- Carries the yaw gear of one robot leg out from the body, and the motor that drives it by belt.
- Datum: the yaw axis, with x toward the body, mm.
- Gear, on top at the axis: a 22 mm spigot, and six M3 screws on a 54 mm circle, the first 30° from x.
- Motor, on top at x = 89.8: 10 mm boss, two M3 screws at y ±11. It must slide 2 mm each way along x to tension the belt, which runs below.
- An upright post, 70 wide and 8 thick, stands at x = 68: M5 threads at y ±22, 3 mm dowels at ±10.
- The body's floor lies underneath; M5 screws come up through it at x = 97, y ±27. It has a gap for the belt and the screw heads, 60 mm wide as far as x = 77, and 36 mm from there to x = 108.
- The leg pushes up with 295 N at its foot, which stands 197 mm beyond the axis. An upper arm on the same post holds the top of the leg's hip and shares the tilt.
- Dry indoor use, twelve a year.

The arm is a short cantilever: 295 N acts 64 mm from the post, which makes 19 N m. A plate 70 mm wide and 5 mm thick sees 65 MPa there. The foot's 197 mm add a tilt of 58 N m, which the upper arm shares. Even if this plate bore all of it, 77 N m would make 264 MPa at the post's face. Through the post's screw and dowel holes at x = 68, where 53 mm of the width are left, 78 N m would make 354 MPa. That is about 70% of the yield strength of 7075-T6, so 5 mm is enough. It also gives the two M5 screws from the floor six turns of thread.

I mill it from plate, because the gear's 22 mm bore and the dowel holes are reamed and have to lie true to each other. The outline follows the load: a 64 mm round end under the gear, widening to the full width of the post.

The motor sits in three parallel slots, 11 mm wide for its boss and 3.4 mm for its screws, each with 4 mm of travel. The dowel holes are a slip fit, so the post can be lifted off and returns to the same place.

The part in build123d (millimetres):

```python
"""Lower yaw arm."""

import math
from collections import namedtuple
from build123d import *

PITCH = {3: 0.5, 4: 0.7, 5: 0.8, 6: 1, 8: 1.25}  # ISO 261, coarse
CLEAR = {3: 3.4, 4: 4.5, 5: 5.5, 6: 6.6}  # ISO 273, medium
PLATE, BLOCK = 5, 8  # the thickness of this arm, and of the post
DOWEL_D = 3
DOWEL_PLAY = 0.02
Ring = namedtuple("Ring", "bore d circle race out_circle out_m tilt grams")
RING_17 = Ring(10, 62, 56, 42.5, 27, 5, 64, (110, 110))
Gear = namedtuple("Gear", "d circle screws pilot cover spline cup_d cup boss_d cup_bore cup_circle ring stand_off grams")
SIZE_17 = Gear(60, 54, 6, 48, 6, 6.5, 43, 20, 27, 10, 19, RING_17, 2, (80, 20, 45))
COVER_BOSS = 22
MOTOR_BOSS = 10
MOTOR_CIRCLE = 22
TENSION = 2  # a motor slides so far each way
BELT_PITCH = 3


class Stage(namedtuple("Stage", "small large length")):
    """A belt stage: the teeth of its pulleys, and the stock length of its belt."""

    @property
    def centres(self):
        free, step = 2 * self.length - BELT_PITCH * (self.small + self.large), BELT_PITCH * (self.large - self.small) / math.pi
        return round((free + math.sqrt(free ** 2 - 8 * step ** 2)) / 8, 1)


YAW_BELT = Stage(16, 30, 249)
POST_DOWEL = 10
POST_X = 64
POST_W = 70
POST_SCREW = 22
LOWER_ARM_L, BELLY_SCREW = 110, (97, 27)
Y = Vector(0, 1, 0)
Z = Vector(0, 0, 1)
ON_BASE = (Align.CENTER, Align.CENTER, Align.MIN)
Drilling = namedtuple("Drilling", "kind at along d depth pitch")
hole_table = []  # every drilled, reamed and tapped hole, as it is modelled


def polar(r, angle, x=0, y=0):
    return x + r * math.cos(math.radians(angle)), y + r * math.sin(math.radians(angle))


def ring_of(d, count, start=0, x=0, y=0):
    return [polar(d / 2, start + 360 * k / count, x, y) for k in range(count)]


def at_z(points, z):
    return [(x, y, z) for x, y in points]


def stack_holes(g, turn=0, x=0, y=0):
    return ring_of(g.circle, g.screws, turn + 180 / g.screws, x, y)


def sink(points, d, depth, along=-Z):
    with Locations(*[Plane(p, z_dir=along) for p in points]):
        Cylinder(d / 2, depth, align=ON_BASE, mode=Mode.SUBTRACT)


def drill(points, d, depth, along=-Z, kind="drill", pitch=None):
    """Holes from these points; kind: drill, ream, counterbore or tap (through)."""
    sink(points, d, depth, along)
    hole_table.extend(Drilling(kind, Vector(p), along, d, depth, pitch or PITCH.get(d)) for p in points)


def dowel_holes(points, thickness):
    drill(points, DOWEL_D + DOWEL_PLAY, thickness, kind="ream")


def wrapped(circles):
    """A face whose edge runs anticlockwise round circles (x, y, r); r = 0 is a corner, and a negative r a hollow."""
    runs = []
    for a, b in zip(circles, circles[1:] + circles[:1]):
        heading = math.degrees(math.atan2(b[1] - a[1], b[0] - a[0]) - math.asin((b[2] - a[2]) / math.dist(a[:2], b[:2])))
        runs.append((polar(a[2], heading - 90, *a[:2]), polar(b[2], heading - 90, *b[:2]), heading))
    with BuildSketch() as sketch:
        with BuildLine():
            for circle, before, run in zip(circles, runs[-1:] + runs, runs):
                if circle[2]:
                    TangentArc(before[1], run[0], tangent=polar(1, before[2]))
                Line(*run[:2])
        make_face()
    face = sketch.face()
    return face if face.normal_at().Z > 0 else -face


def motor_slots(x, y, turn, circle=MOTOR_CIRCLE, m=3):
    """Cuts the slots in which a motor slides to tension its belt out of the open sketch."""
    with Locations(Location((x, y), turn)):
        SlotCenterToCenter(2 * TENSION, MOTOR_BOSS + 1, mode=Mode.SUBTRACT)
        with Locations((0, circle / 2), (0, -circle / 2)):
            SlotCenterToCenter(2 * TENSION, CLEAR[m], mode=Mode.SUBTRACT)


def gear_seat(g, turn=0, x=0, y=0):
    """The pilot bore and the screw holes of a drive, in its link plate."""
    drill([(x, y, PLATE)], COVER_BOSS, PLATE, kind="ream")
    drill(at_z(stack_holes(g, turn, x, y), PLATE), CLEAR[3], PLATE)


def pair(middle, offset):
    """Two points, each side of the middle."""
    return [tuple(Vector(middle) + offset * s) for s in (-1, 1)]


half = POST_W / 2
with BuildPart() as arm:
    with BuildSketch():
        add(wrapped([(0, 0, SIZE_17.d / 2 + 2), (POST_X, 6 - half, 6), (LOWER_ARM_L - 6, 6 - half, 6), (LOWER_ARM_L - 6, half - 6, 6), (POST_X, half - 6, 6)]))
        motor_slots(YAW_BELT.centres, 0, 0)
    extrude(amount=PLATE)
    gear_seat(SIZE_17)
    drill([(POST_X + BLOCK / 2, s * POST_SCREW, PLATE) for s in (-1, 1)], CLEAR[5], PLATE)
    dowel_holes(pair((POST_X + BLOCK / 2, 0, PLATE), Y * POST_DOWEL), PLATE)
    drill([(BELLY_SCREW[0], s * BELLY_SCREW[1], PLATE) for s in (-1, 1)], 5, PLATE, kind="tap")

result = arm.part
```
